An operator in work gloves sets the balance of an air-powered lifting tool at a panel regulator. The part is the handle for that regulator's spindle.

Heights are from the panel's face.

- Spindle: 8 mm round, ending at 23 mm.
- The regulator's threaded neck ends at 9 mm. Its M16 nut is 24 mm across flats and 8 mm high, and should be hidden.
- The handle must turn without rubbing on the panel.
- The nearest other fitting starts 57 mm from the spindle's axis.
- Turning effort: about 0.5 N m.
- It comes off whenever the regulator is changed, so its hold on the spindle must survive that.
- 60 a year.

Gloves call for something tall enough to grasp, so the grip is 38 mm across and ends 44 mm above the panel, over a 41 mm skirt. It starts 1 mm above the panel and does not rub.

From below, a recess 31 mm across reaches a height of 10 mm. It clears the nut's 27.7 mm corners and the end of the neck. Above it, an 8 mm bore takes the spindle to its full length.

An M4 set screw at 17.5 mm height holds it, well up on the spindle. At 0.5 N m the screw has to resist about 125 N at the spindle's surface. In 6061 aluminium the thread stands repeated removal. The screw is 12 mm long and ends 3 mm below the surface, so a glove does not catch on it.

Everything except the screw hole is round, so it is turned from bar and then anodised.

The part in CadQuery (millimetres):

```python
"""Balance knob."""

import cadquery as cq

BREAK = 0.5  # lead-in chamfer
KNOB_D, KNOB_H, KNOB_SKIRT = 38, 44, (41, 13)
SPINDLE_D = 8
SPINDLE_L = 23
NUT_RECESS = (31, 10)
SET_Z = 17.5
SELECTOR_D = 45


def knob(outside):
    """A turned knob that covers the panel nut and is held on its spindle by an M4 set screw from -y."""
    recess, deep = NUT_RECESS
    inside = [(0, outside[-1][1]), (0, SPINDLE_L + 0.3 * SPINDLE_D), (SPINDLE_D, SPINDLE_L)]
    rows = [(SPINDLE_D, deep), (recess, deep), (recess, 1), *outside, *inside]
    body = (
        cq.Workplane("XZ")
        .polyline([(d / 2, z) for d, z in rows])
        .close()
        .revolve(360, (0, 0, 0), (0, 1, 0))
    )
    set_screw = cq.Workplane("XZ", origin=(0, 0, SET_Z)).circle(2).extrude(SELECTOR_D)
    return body.cut(set_screw)


skirt, high = KNOB_SKIRT

result = knob([
    (skirt - 2 * BREAK, 1),
    (skirt, 1 + BREAK),
    (skirt, high - BREAK),
    (skirt - 2 * BREAK, high),
    (KNOB_D, high),
    (KNOB_D, KNOB_H - 2),
    (KNOB_D - 2 * 2, KNOB_H),
])
```
